On the outside of a massage chair's left side panel, a large leaf-shaped accent in a second colour has to lie flush with the panel's gently crowned surface. The shell is sunk 2.7 mm under that surface, both beneath the leaf and along its lower edge, and has three pockets, 13 mm across, whose floors lie 15.5 mm under it; tapping screws of 4.2 x 13 mm come through these floors, which are 3.5 mm thick, from inside. Taking the front pocket as origin, the others lie 210 mm back and 20 mm up, and 400 mm back and 40 mm up; the piece carries no load but household knocks, and 3,000 are needed a year.

A second colour with a crisp edge is easier to get from a separate painted piece than by masking the shell. ABS, injection moulded, holds the crowned shape and takes paint.

The skin is 2.5 mm thick. With the shell 2.7 mm down, that leaves 0.2 mm beneath it, so the leaf comes flush with the crowned surface without rocking on high spots of the shell. Along its lower edge it stands 2.7 mm proud of the bare shell.

Its outline is three curves that meet in points, about 660 mm long and 210 mm high.

Three bosses on the back reach down to the pocket floors, 15.5 mm under the face. They set the height and take the screws from inside, so none shows. The boss is 7.4 mm across at its tip, 1.8 times the screw, with a cored hole of 3 mm; that leaves 1.6 mm outside the thread, enough for a piece that carries no load. The pockets are what makes room for this length of thread behind so thin a skin.

Bosses of twice the screw, 8.4 mm, with holes that end 3 mm under the face, would leave sink marks in the paint: their walls would be 2.9 mm thick where they meet the skin of 2.5 mm. So the bosses are slimmer, their holes run on to 1.8 mm under the face, and a ring 2 mm wide and 0.7 mm deep is sunk into the skin's back round each boss; the thickest spot is then about 2.6 mm.

The model, in build123d:

```python
"""Left leaf insert, drawn where it stands in the chair: x runs to the back, z up, and its face looks to -y.

The middle of the front pocket's floor lies at (780, -388.2, 580).
"""

from functools import cache
from math import dist, radians, sqrt, tan
from build123d import *

WALL = 1.8  # left under the face by the bosses' holes, and by the rings sunk round the bosses
BOSS_D, RING_D = 7.4, 11.9  # slim bosses in thinned rings, against sink marks in the face
DRAFT = tan(radians(1))
PANEL_IN, PANEL_OUT, PANEL_CROWN, PANEL_RADII = 265, 405, (720, 520), (8300, 1700)
SHELL_WALL = 3.5
SHELL_SINK = 2.7
LEAF_SEAT = 19
LEAF = [[(997, 699), (901, 679), (765, 636), (640, 580)], [(640, 580), (716, 533), (812, 501), (919, 490), (1055, 507), (1152, 545), (1249, 611), (1301, 660)],
        [(1301, 660), (1253, 675), (1201, 669), (1133, 661), (1055, 673), (997, 699)]]
LEAF_SCREWS = [(780, 580), (990, 600), (1180, 620)]


def inward(points, inset, closed=False):
    """Points moved to their left, which is the inside of a counter-clockwise outline."""
    moved = []
    for i, p in enumerate(points):
        a = Vector(points[i - 1]) if i or closed else None
        b = Vector(points[(i + 1) % len(points)]) if i + 1 < len(points) or closed else None
        ways = [d / d.length ** 2 for d in (a and Vector(p) - a, b and b - Vector(p)) if d]
        way = sum(ways, Vector()).normalized()
        moved.append((p[0] - way.Y * inset, p[1] + way.X * inset))
    return moved


def spline(points, like, y, closed=False):
    """A curve in the side view at y, with the spacing of the points in like, so that lofts run straight."""
    if len(points) == 2:
        return Edge.make_line(*[(x, y, z) for x, z in points])
    marks = [0]
    for a, b in zip(like, like[1:] + like[:closed]):
        marks.append(marks[-1] + dist(a, b))
    return Edge.make_spline([(x, y, z) for x, z in points], periodic=closed, parameters=marks)


def cornered(sides, inset, y):
    """An outline of curves that meet in corners."""
    moved = [inward(side, inset) for side in sides]
    for k, side in enumerate(sides):
        a, b = Vector(inward(sides[k - 1], 1)[-1]) - Vector(side[0]), Vector(inward(side, 1)[0]) - Vector(side[0])
        corner = Vector(side[0]) + (a + b) * (inset / (1 + a.dot(b)))
        moved[k - 1][-1] = moved[k][0] = (corner.X, corner.Y)
    return Wire([spline(points, side, y) for points, side in zip(moved, sides)])


def prism(wire, length):
    return Solid.extrude(Face(wire), (0, length, 0))


def cone(at, along, d, length, draft=DRAFT):
    """A drafted boss or core pin, d across at its tip, which lies at the given point."""
    return Solid.make_cone(d / 2, d / 2 + draft * length, length, Plane(at, z_dir=along)).rotate(Axis(at, along), 40)


def boss(at, along, length):
    """A boss for a tapping screw, still without its hole."""
    return cone(at, along, BOSS_D, length + WALL / 2)


def boss_hole(at, along, length, screw=4.2):
    """The core pin of a boss, which reaches down to its wall."""
    return cone(Vector(at) + Vector(along) * length, -Vector(along), 0.72 * screw, length + 1, DRAFT / 2)


def mirrored(part):
    with BuildPart() as piece:
        add(part.mirror(Plane.XZ))
    return piece.part


def xyz(at, y=0):
    return at[0], y, at[1]


Y = Vector(0, 1, 0)


def panel_y(at, depth=0):
    upright = sqrt((PANEL_RADII[1] - depth) ** 2 - (at[1] - PANEL_CROWN[1]) ** 2) + PANEL_RADII[0] - PANEL_RADII[1]
    return PANEL_OUT - PANEL_RADII[0] + sqrt(upright ** 2 - (at[0] - PANEL_CROWN[0]) ** 2)


@cache
def panel_face(depth):
    """All that lies deeper than this under the panel's crowned face."""
    sections = []
    for x in range(100, 1500, 170):
        crown = [(x, panel_y((x, z), depth), z) for z in range(-60, 901, 120)]
        back = Wire.make_polygon([crown[0], (x, 150, crown[0][2]), (x, 150, crown[-1][2]), crown[-1]], close=False)
        sections.append(Wire([Edge.make_spline(crown, parameters=list(range(len(crown)))), *back.edges()]))
    return Solid.make_loft(sections)


@cache
def make_right_leaf_insert():
    with BuildPart() as leaf:
        add(prism(cornered(LEAF, 0, PANEL_IN), 200))
        add(panel_face(0), mode=Mode.INTERSECT)
        add(panel_face(SHELL_SINK - 0.2), mode=Mode.SUBTRACT)
        add([cone(xyz(at, panel_y(at) - WALL / 2), -Y, RING_D, SHELL_SINK) & panel_face(WALL) for at in LEAF_SCREWS], mode=Mode.SUBTRACT)  # the rings' floors follow the crown
        for shape, mode in ((boss, Mode.ADD), (boss_hole, Mode.SUBTRACT)):
            add([shape(xyz(at, panel_y(at) - LEAF_SEAT + SHELL_WALL), Y, LEAF_SEAT - SHELL_WALL - WALL) for at in LEAF_SCREWS], mode=mode)
    return leaf.part


@cache
def make_left_leaf_insert():
    return mirrored(make_right_leaf_insert())


result = make_left_leaf_insert()
```
